A small swivel caster has a second row of balls under its fork, which stops the fork from tipping. This part carries that row.

Datum: the swivel axis, and the upper face of the centre rivet's head, on which the part rests.
- Rivet: head 9.8 mm across, shoulder 6 mm thick above it.
- 16 loose balls, 2.5 mm, on a circle of 7.1 mm radius, centres 1.4 mm above the datum.
- The fork turns above and around: its underside is 2.0 mm up beyond 9.5 mm radius, and its skirt starts at 11.3 mm, with a 1.5 mm inside bend between them.
- A roller passes below. Its top is 1.3 mm under the datum at 14 mm radius, and it falls away toward the axis.
- Load: 1.6 N downward, mostly on the few balls at one side.
- The balls must stay put while the caster is assembled.
- Dry rooms, 20,000 a year.

A ring of balls needs a groove, and a groove can be pressed straight into thin sheet. The cup is blanked and pressed from 0.8 mm DC01 steel, then zinc plated. With 1.6 N on the row, the race needs no hardening.

The groove has a 1.35 mm radius, slightly more than the balls' 1.25 mm, so they roll without jamming. It dips 0.64 mm below the flat middle, which leaves more than 1 mm to the roller. The flat reaches 5.35 mm radius, so the rivet's head, 4.9 mm in radius, bears fully on it.

Outside the balls the sheet rises about 1 mm above the groove's floor and ends in a flat rim. That lip holds the loose balls during assembly. At 20.4 mm across, the cup clears the fork by about 0.8 mm at the bend between crown and skirt, and by more elsewhere. The hole is 6.15 mm, a free fit on the shoulder.

The model, in FreeCAD:

```python
"""Retaining cup. z = 0 is the floor under the caster; the brief's datum, the upper face of the rivet's head, lies at z = 26.9."""

import FreeCAD as App
import Part
from FreeCAD import Vector
import math

TYRE_D = 66
AXLE_Z = TYRE_D / 2
CASE_H = 22.5
DECK_Z = AXLE_Z + CASE_H / 2  # underside of the deck that the caster hangs from
PILLAR_L = 10
PLATE_Z = DECK_Z - PILLAR_L
STEEL_T, CUP_T = 1, 0.8
BALL_D, RACE_R, SWIVEL_PLAY = 2.5, 1.35, 0.25  # the races stay soft: a ball carries 0.6 N at the rated load
UPPER_BALL_R = 9.5
PLATE_WAVE = [(0, 1.3, 50), (0, RACE_R + STEEL_T / 2, -110), (0, 1.1, 130), (0.6, 1.5, -70)]
FORK_STEP = 40
FORK_WAVE = [(0, RACE_R + STEEL_T / 2, -FORK_STEP), (0, RACE_R + STEEL_T / 2, FORK_STEP)]
CUP_WAVE = [(0, 1, -40), (0, RACE_R + CUP_T / 2, 90), (0, 1, -50)]
LOWER_BALL_R = UPPER_BALL_R - (2 * RACE_R + STEEL_T) * math.sin(math.radians(FORK_STEP))
CUP_D = 20.4
KINGPIN_SHOULDER_D = 6
RIVET_PLAY = 0.15


def sweep_of(wave):
    """How far a pressed wave runs outward, and how far it rises."""
    run = rise = heading = 0
    for straight, radius, turn in wave:
        bend, after = radius if turn > 0 else -radius, heading + math.radians(turn)
        run += straight * math.cos(heading) + bend * (math.sin(after) - math.sin(heading))
        rise += straight * math.sin(heading) + bend * (math.cos(heading) - math.cos(after))
        heading = after
    return run, rise


PLATE_WELL_Z = PLATE_Z - STEEL_T / 2 - sweep_of(PLATE_WAVE)[1]
PLATE_TO_RACE = sweep_of([PLATE_WAVE[0], (0, PLATE_WAVE[1][1], -PLATE_WAVE[0][2])])
UPPER_BALL_Z = PLATE_WELL_Z + PLATE_TO_RACE[1] - (STEEL_T + BALL_D) / 2
FORK_TOP = UPPER_BALL_Z - BALL_D / 2
FORK_BOSS_Z = FORK_TOP - STEEL_T / 2 - sweep_of(FORK_WAVE)[1]
LOWER_BALL_Z = FORK_BOSS_Z - (STEEL_T + BALL_D) / 2 - SWIVEL_PLAY
CUP_TO_RACE = sweep_of([CUP_WAVE[0], (0, CUP_WAVE[1][1], -CUP_WAVE[0][2])])
CUP_SEAT_Z = LOWER_BALL_Z - (CUP_T + BALL_D) / 2 - CUP_TO_RACE[1]


def pressed_edges(wave, flat_r, z, lift, in_r, out_r):
    """The section of a pressed face, from in_r to out_r. The sheet's middle is flat at z out to flat_r,
    then follows the wave and runs on to out_r; the face lies lift above it."""
    start = Vector(flat_r, 0, z + lift)
    edges = [Part.LineSegment(Vector(in_r, 0, z + lift), start).toShape()]
    heading = 0
    for straight, radius, turn in wave:
        if straight:
            end = start + Vector(math.cos(heading), 0, math.sin(heading)) * straight
            edges.append(Part.LineSegment(start, end).toShape())
            start = end
        bend = (radius if turn > 0 else -radius) - lift
        centre = start + Vector(-math.sin(heading), 0, math.cos(heading)) * bend
        middle = heading + math.radians(turn) / 2
        heading += math.radians(turn)
        mid = centre + Vector(math.sin(middle), 0, -math.cos(middle)) * bend
        end = centre + Vector(math.sin(heading), 0, -math.cos(heading)) * bend
        edges.append(Part.Arc(start, mid, end).toShape())
        start = end
    edges.append(Part.LineSegment(start, Vector(out_r, 0, start.z)).toShape())
    return edges


def cup_face(lift):
    hole_r = (KINGPIN_SHOULDER_D + RIVET_PLAY) / 2
    return pressed_edges(CUP_WAVE, LOWER_BALL_R - CUP_TO_RACE[0], CUP_SEAT_Z, lift, hole_r, CUP_D / 2)


upper = cup_face(CUP_T / 2)
lower = cup_face(-CUP_T / 2)
rim = Part.LineSegment(upper[-1].Vertexes[-1].Point, lower[-1].Vertexes[-1].Point).toShape()
bore = Part.LineSegment(lower[0].Vertexes[0].Point, upper[0].Vertexes[0].Point).toShape()
profile = Part.Wire(upper + [rim] + lower[::-1] + [bore])
cup = Part.Face(profile).revolve(Vector(0, 0, 0), Vector(0, 0, 1), 360)

result = cup
Part.show(result)
```
